Two lithium pouch cells, each 30 x 70 x 7.5 mm and stacked to 15 mm, travel in this case, which the user slides into a drone's tail. The cells need about a tenth of their height to swell. From the tail's face and the bay's centre line, the mouth is 34.5 mm wide and 19.8 high. A wall 26 wide crosses the bay 77.6 in, its top 4.7 below the centre line; it must block a pack put in upside down. The case stops on the tail's face, and a separate cap closes it from behind. Between them stands a circuit board, located by two 1.6 mm holes 20 apart and 17.7 below the centre line, whose 10.2 x 5.2 mm connector points into the drone 19.3 below it. On the board's rear face a USB-C charging socket, 3.2 below the centre line, opens to the drone's left through a notch in the cap; its legs come through the board 8.6 apart, between 15 and 17.6 from the middle. A latch hook 8 mm wide works through the top at the mouth. Cells may fail hot, so the case must not feed a fire. Make 50,000 a year.

A long, thin sleeve is what the bay leaves room for, so I mould it over a long core in flame-retardant PC-ABS, with 0.9 mm walls. Half a degree of taper lets the core out, and it also makes the pack easy to start in the mouth. The nose is chamfered for the same reason.

Inside, the tightest place is the nose, at 16.5 mm for the 15 mm stack: the tenth asked for. At mid-length there are 17.1 mm.

A 1 mm flange at the open end stops on the tail and carries the cap. It has an opening for the connector and two 1.5 mm pins that locate the board. A slot at least 8.2 mm wide in the sleeve's top lets the latch's hook sink.

Two lugs stand 5 mm out from the nose, above the centre line. The right way up they pass over the bay's wall. Upside down they hit it 4.5 mm before the pack is home.

The part in build123d (millimetres):

```python
"""Battery case, drawn in its place in the drone: x runs to the drone's left, y aft from its nose, z up from the floor.
The tail's face lies at y = 134.5, the bay's centre line at x = 0, z = 35.7."""

import math
from build123d import *

THIN = 1.0
STOUT = 1.2
DRAFT = 1.0
SLIGHT = 0.8
GAP = 0.1
SHUT = 3
TAIL = 134.5
PACK_FRONT, PACK_Z, PACK_HALF, PACK_HIGH, PACK_WALL, PACK_DRAFT, PACK_LEAD = 57.4, 35.7, 17.05, 9.8, 0.9, 0.5, 1
FLANGE_Y = TAIL + GAP
KEY_LUG = (10.5, 5.5, 8)
LUG_LONG = 5
CAP = [(0, 8.6, 0), (14.5, 8.6, 4), (19.4, 26, 20), (19.2, 44.6, 3), (16.6, 46.6, 2), (0, 47.6, 80)]
LATCH_FOOT = 43.8
LATCH_TRAVEL = 1.2
PACK_BOARD_Y = FLANGE_Y + THIN + 0.3
XT30_Z = 16.4
USB_Z = 32.5
PACK_PINS = [(-10, 18), (10, 18)]
BOARD_T = 1
CUT = Mode.SUBTRACT
SIDES = (1, -1)


def tan(degrees):
    return math.tan(math.radians(degrees))


def whole(half):
    """A symmetric list of corners from its half."""
    return half + [(-x, y, r) for x, y, r in reversed(half) if x]


def rect(x0, x1, y0, y1, r=0):
    return [(x0, y0, r), (x1, y0, r), (x1, y1, r), (x0, y1, r)]


def both(solid):
    """A feature and its twin on the other side."""
    return [solid, solid.mirror(Plane.YZ)]


def outline(corners, inset=0.0, z=0.0):
    """Lines and arcs through corners (x, y, radius), set in by inset."""
    spots = [Vector(x, y, z) for x, y, _ in corners]
    hand = math.copysign(1, sum(a.cross(b).Z for a, b in zip(spots, spots[1:] + spots[:1])))
    bends = []
    for before, here, after, (_, _, r) in zip(spots[-1:] + spots, spots, spots[1:] + spots[:1], corners):
        a, b = (here - before).normalized(), (after - here).normalized()
        turn = math.atan2(a.cross(b).Z, a.dot(b))
        if abs(turn) < 1e-9:
            continue
        left = Vector(-a.Y - b.Y, a.X + b.X).normalized()
        corner = here + left * (hand * inset / math.cos(turn / 2))
        r = r and max(r - inset * math.copysign(1, hand * turn), 0.2)
        reach = r * abs(math.tan(turn / 2))
        bends.append((corner - a * reach, corner + left * math.copysign(r / math.cos(turn / 2) - r, turn), corner + b * reach, r))
    edges = []
    for (start, middle, end, r), following in zip(bends, bends[1:] + bends[:1]):
        edges += [Edge.make_three_point_arc(start, middle, end)] if r else []
        edges.append(Edge.make_line(end, following[0]))
    return Wire(edges)


def prism(corners, z0, z1, inset=0.0, draft=DRAFT, on=Plane.XY):
    """An extrusion that narrows from z0 to z1 by its draft; a negative draft widens it."""
    if not draft:
        return on * Solid.extrude(Face(outline(corners, inset, z0)), (0, 0, z1 - z0))
    return on * Solid.make_loft([outline(corners, inset, z0), outline(corners, inset + abs(z1 - z0) * tan(draft), z1)], ruled=True)


def along_y(corners, y0, y1, inset=0.0, draft=0.0):
    """Corners are (x, z, radius)."""
    return prism(corners, -y0, -y1, inset, draft, Plane.XZ)


def rod(start, end, d, draft=0.0):
    """A round bar of diameter d at its start, which narrows by its draft; a negative draft widens it."""
    way = Vector(end) - Vector(start)
    plane = Plane(start, z_dir=way)
    return Solid.make_cone(d / 2, d / 2 - way.length * tan(draft), way.length, plane) if draft else Solid.make_cylinder(d / 2, way.length, plane)


SLEEVE = rect(-PACK_HALF, PACK_HALF, PACK_Z - PACK_HIGH, PACK_Z + PACK_HIGH, 2)
CAP_Y = FLANGE_Y + THIN
USB_HALF = 4.6
USB_LEGS = 4.3


def latch_way(y0, y1, spare=0.0):
    """The notch in which the latch's hook sinks."""
    return along_y(rect(-4 - GAP, 4 + GAP, LATCH_FOOT - LATCH_TRAVEL, 52), y0, y1, -spare, -SHUT)


def leg_vents(spare=0.0):
    """Room for the charging socket's legs, through which the pack also vents."""
    return [along_y(rect(15, 17.6, USB_Z + s * USB_LEGS - 0.9, USB_Z + s * USB_LEGS + 0.9), FLANGE_Y - spare, CAP_Y + 1, -spare) for s in SIDES]


def sleeve(start, end, inset, lead):
    """The tapered sleeve or its core, with a chamfer round the nose."""
    body = along_y(SLEEVE, start, end, inset, PACK_DRAFT)
    return body.chamfer(lead, None, body.faces().sort_by(Axis.Y)[0].edges())


board = PACK_BOARD_Y
with BuildPart() as case:
    add([sleeve(FLANGE_Y, PACK_FRONT, 0, PACK_LEAD), along_y(whole(CAP), CAP_Y, FLANGE_Y)])
    add(both(along_y(rect(KEY_LUG[0], KEY_LUG[0] + STOUT, PACK_Z + KEY_LUG[1], PACK_Z + KEY_LUG[2]), PACK_FRONT, PACK_FRONT - LUG_LONG, 0, SLIGHT)))
    add([sleeve(CAP_Y, PACK_FRONT + THIN, PACK_WALL - 0.01, 0.4 * PACK_LEAD), latch_way(TAIL - 5.5, CAP_Y + 1), *leg_vents()], mode=CUT)
    add(along_y(rect(-5.4, 5.4, XT30_Z - 2.8, XT30_Z + 2.8, 0.5), FLANGE_Y - 1, CAP_Y + 1), mode=CUT)
    # Pads and pins for the board, and the tongue that closes the socket's notch
    for x, z in PACK_PINS:
        add([rod((x, CAP_Y, z), (x, board, z), 3), rod((x, board, z), (x, board + BOARD_T + 0.8, z), 1.5)])
    add(along_y(rect(18.2, 19.2, USB_Z - USB_HALF, USB_Z + USB_HALF), CAP_Y, board + BOARD_T - GAP))

result = case.part
```
